A drone's satellite receiver and radio antenna form one upright rod that must stand outside the frame, away from the motor wires. The rod weighs 68 g, has an M14 × 1 thread 12 mm long for a 5 mm panel nut, and a shoulder of 18 mm diameter above it. Measured from the machine's centre, its axis is at x = 253, y = −224 mm. The frame's top plate ends at y = −124 and offers two M3 press nuts, at 238/−105 and 240/−118. The rotors turn at 3,000 to 4,400 rpm and shake everything on the frame, outdoors and in pesticide. The yearly need is 2,000.

The rod stands 100 mm beyond the plate's edge, so the part is a small cantilever, and stiffness matters more than strength. A flat strip of 6061-T6, 17 mm wide and 5 mm thick, bends by 1 mm under 3 × 69,000 × 177 / 100³ = 37 N. With the rod on its end it bobs at roughly 110 Hz, above the rotors' 50 to 73 Hz. The tall rod also rocks at a lower frequency, and two blades per rotor excite 100 to 147 Hz, so its shaking has to be tested in flight.

Flat stock needs no tool: a laser cuts the outline and the 14.3 mm hole, and the two 3.4 mm screw holes are drilled in a jig. The strip widens to a 24 mm disc round the rod, which carries the whole 18 mm shoulder. The 5 mm thickness leaves 7 mm of the thread for the nut. Anodising keeps the spray from attacking it.

The part in OpenSCAD (millimetres):

```openscad
// Antenna stay.

$fn = 96;

ANTENNA_X = 253;
ANTENNA_Y = -224;
ANTENNA_THREAD = 14;
STAY_T = 5;
STAY_SCREWS = [[238, -105], [240, -118]];
STAY_SCREW_HOLE = 3.4;

// A polygon with round corners.
module outline(points, radius) {
    offset(r = radius) offset(delta = -radius) polygon(points);
}

module discs(diameter, spots) {
    for (spot = spots) translate(spot) circle(d = diameter);
}

module antenna_stay() {
    linear_extrude(STAY_T) difference() {
        union() {
            outline([
                [229, -98],
                [246, -96],
                [ANTENNA_X + 8, ANTENNA_Y],
                [ANTENNA_X - 9, ANTENNA_Y]
            ], 3);
            discs(ANTENNA_THREAD + 10, [[ANTENNA_X, ANTENNA_Y]]);
        }
        discs(ANTENNA_THREAD + 0.3, [[ANTENNA_X, ANTENNA_Y]]);
        discs(STAY_SCREW_HOLE, STAY_SCREWS);
    }
}

antenna_stay();
```
